An air sander has to hang off the side of a robot's flange, and this part holds its bracket. Origin: flange centre and face.

The flange is 80 mm across with a 40 H7 recess, 6 deep. Six M6 threads lie on a 63 mm circle at 0°, 60° and so on. A 6 mm dowel at (0, 31.5) stands 4 mm proud.

The sander's bracket lies against the same plane as the flange face, below it. It has M5 threads at −13 and 0 across and at 111 and 140 mm down. The sanding pad's face is 202 mm below the centre.

The wrist can push the pad with 220 N square to the flange face in steady work, and about twice that for a moment. Dust and spray are normal, and the tool is taken off now and then and must go back to the same place. 400 a year.

Flange and bracket share one plane, so a flat plate joins them. It is 10 mm thick, with a 4 mm spigot on its back, and is milled in one piece from 16 mm 6061-T6, which is light at the arm's end and doesn't rust.

A disc of 84 mm covers the flange. A tongue 40 mm wide runs down to 150, past the last bracket screws. Its root is the weak place: 220 N × 0.165 m = 36 N m over 40 × 10²/6 = 667 mm³ gives 54 MPa, and a momentary push about 110, well under the alloy's yield. The corners there have a 7 mm radius.

For repeatable mounting, a 39.96 mm spigot, 4 high, centres the plate in the recess. The dowel only sets the angle, so it stands in a slot that points at the centre, 0.02 mm wider and 1 mm longer than the dowel. Six M6 and four M5 pass through plain holes, all from the front, so the plate and its tool come off together.

CAD program (CadQuery, mm):

```python
"""Tool plate. Z is the flange's axis and points away from the robot. Down is -Y, though the names that end in _Z measure it."""

import math
import cadquery as cq

LEAD_IN = 0.5
SLIP = 0.04  # play of a pilot or a sliding seat, taken off the shaft
CLEARANCE = {3: 3.4, 4: 4.5, 5: 5.5, 6: 6.6, 8: 9, 10: 11, 12: 13.5, 20: 22}
SLOT_FLOAT, SLOT_PLAY = 1, 0.02  # a dowel that only clocks a piece stands in a slot that points at the pilot or the other dowel: its room along and across

FLANGE_RECESS = (40, 6)
FLANGE_DOWEL = (6, 12)
BOLT_PCD, TOOL_BOLTS = 63, 6
PLATE_R, PLATE_T, TONGUE_W, TONGUE_Z, PLATE_HOLES = 42, 10, 40, -150, [(-7, 0), (7, 0)]
HOLDER_Z = -122
HOLDER_H = 22
HEEL_Z = -148
HOLDER_SCREWS, HEEL_SCREWS = ([(y, z) for y in (-13, 0)] for z in (HOLDER_Z + HOLDER_H / 2, HEEL_Z + 8))

FLANGE_DOWEL_AT = (0, BOLT_PCD / 2)
PLATE_SPIGOT_H = 4

tongue = (
    cq.Workplane("XY")
    .center(0, TONGUE_Z / 2)
    .rect(TONGUE_W, -TONGUE_Z)
    .extrude(PLATE_T)
    .edges("|Z and <Y")
    .fillet(3)
)

spigot = (
    cq.Workplane("XY")
    .circle((FLANGE_RECESS[0] - SLIP) / 2)
    .extrude(-PLATE_SPIGOT_H)
    .faces("<Z")
    .chamfer(LEAD_IN)
)

# the corners where the tongue leaves the disc
root_y = -math.sqrt(PLATE_R**2 - (TONGUE_W / 2) ** 2)
roots = cq.selectors.BoxSelector(
    (-TONGUE_W / 2 - 1, root_y - 1, -1), (TONGUE_W / 2 + 1, root_y + 1, PLATE_T + 1)
)

plate = (
    cq.Workplane("XY")
    .circle(PLATE_R)
    .extrude(PLATE_T)
    .union(tongue)
    .edges("|Z")
    .edges(roots)
    .fillet(7)
    .union(spigot)
)

plate = (
    plate.copyWorkplane(cq.Workplane("XY", origin=(0, 0, PLATE_T)))
    .polarArray(BOLT_PCD / 2, 0, 360, TOOL_BOLTS)
    .hole(CLEARANCE[6])
    .pushPoints(PLATE_HOLES)
    .hole(3, 4)
    .pushPoints(HOLDER_SCREWS + HEEL_SCREWS)
    .hole(CLEARANCE[5])
)

# the flange dowel's slot
plate = (
    plate.copyWorkplane(cq.Workplane("XY"))
    .center(*FLANGE_DOWEL_AT)
    .slot2D(FLANGE_DOWEL[0] + SLOT_FLOAT, FLANGE_DOWEL[0] + SLOT_PLAY, 90)
    .cutBlind(PLATE_SPIGOT_H + 1)
)

result = plate
```
